A racing drone's camera hangs between two identical upright supports, and this is that support; 4,000 a year.

Datum: x forward from the frame's centre, height from the floor plate's upper face. The roof's underside is at 35.4 mm, and its screws can spring floor and roof apart by up to 0.2 mm. The floor has a slot 5.5 × 1.65 mm centred on x = 28.5, the roof one of 3.9 × 1.65 mm on x = 28.1; both plates are 1.5 mm thick. There are no screws for this part.

The camera's M2 side screw sits at x = 32.7, height 25, and holds the tilt by friction. A propeller sweeps back to x = 40.8 beside the support. In the lowest 5.5 mm, other parts fill the space behind x = 21.7. A crash pushes the camera back with 25 N, and one support may take it all.

With no screws allowed, the roof has to do the holding. The shoulders are 35.5 mm apart, 0.1 mm more than the opening, so tightening the roof springs it over them and clamps the plate. A tab at each end, 1.4 mm high, locates it. The longer foot tab, 5.4 mm, keeps it from swivelling.

The load is small. 25 N at the pivot puts about 92 N mm on the 8.9 mm neck, or 5 MPa, and phenolic laminate breaks at about 100 MPa. So 1.5 mm sheet is enough, and it is light and cheap.

It is drilled and routed in one set-up. Round reliefs on both sides of each tab let the cutter through, so the shoulders seat flat; the tabs' ends are chamfered 0.3 mm to find their slots. The front edge stops at x = 36.7, short of the propeller. The foot starts at x = 22.6 to clear the parts behind it.

The model, in CadQuery:

```python
"""Camera plate. Drawn flat: X as in the frame, Y up from the lower shoulder."""

import cadquery as cq

PLATE_T = 1.5
ARM_T = 4
M2_HOLE = 2.2
HEAD_H = 1.65
LEAD_IN = 0.3  # on the tabs' ends
POST_H = 30
POST_SEAT_DEPTH = 0.1
BOTTOM_Z = HEAD_H
ARM_Z = BOTTOM_Z + PLATE_T
MIDDLE_Z = ARM_Z + ARM_T
NUT_Z = MIDDLE_Z + PLATE_T
POST_Z = NUT_Z - POST_SEAT_DEPTH
TOP_Z = POST_Z + POST_H
NIP = 0.1
CAMERA_H = TOP_Z - ARM_Z + NIP
PIVOT = (32.7, CAMERA_H - 10.5)  # a camera whose body ends within 4 ahead of its screws clears the top plate through 0 to 45 degrees
TOP_TAB, TAB_H = (28.1, 3.8), 1.4  # middle and length
FOOT_TAB = (28.5, 5.4)  # longer, so that its slot's flanks keep the plate from swivelling
TAB_RELIEF = 1
CAMERA_FRONT = [(35.9, 0, 0.5), (35.9, 3.2, 3), (33.9, 6.4, 3), (33.9, 12.4, 3), (36.7, 15.6, 4), (36.7, 26.4, 3.5),
                (33.9, 28.4, 2.5), (34.9, CAMERA_H, 0.8)]
CAMERA_REAR = [(21.9, CAMERA_H, 0.8), (21.9, 24, 3), (25, 20.5, 4), (25, 10, 4), (22.6, 5, 3), (22.6, 0, 0.5)]


def rounded(corners):
    body = cq.Workplane("XY").polyline([c[:2] for c in corners]).close().extrude(PLATE_T)
    for x, y, radius in corners:
        body = body.edges(cq.selectors.NearestToPointSelector((x, y, PLATE_T / 2))).fillet(radius)
    return body


plate = rounded(CAMERA_FRONT + CAMERA_REAR)
for (x, length), shoulder in ((FOOT_TAB, 0), (TOP_TAB, CAMERA_H)):
    middle = cq.Workplane("XY", origin=(x, shoulder, 0))
    tab = middle.rect(length, 2 * TAB_H).extrude(PLATE_T)
    reliefs = middle.rarray(length + 2 * TAB_RELIEF, 1, 2, 1).circle(TAB_RELIEF).extrude(PLATE_T)
    plate = plate.union(tab).cut(reliefs)

plate = plate.edges("|Z").edges("<Y or >Y").chamfer(LEAD_IN)
plate = plate.cut(cq.Workplane("XY").moveTo(*PIVOT).circle(M2_HOLE / 2).extrude(PLATE_T))

result = plate
```
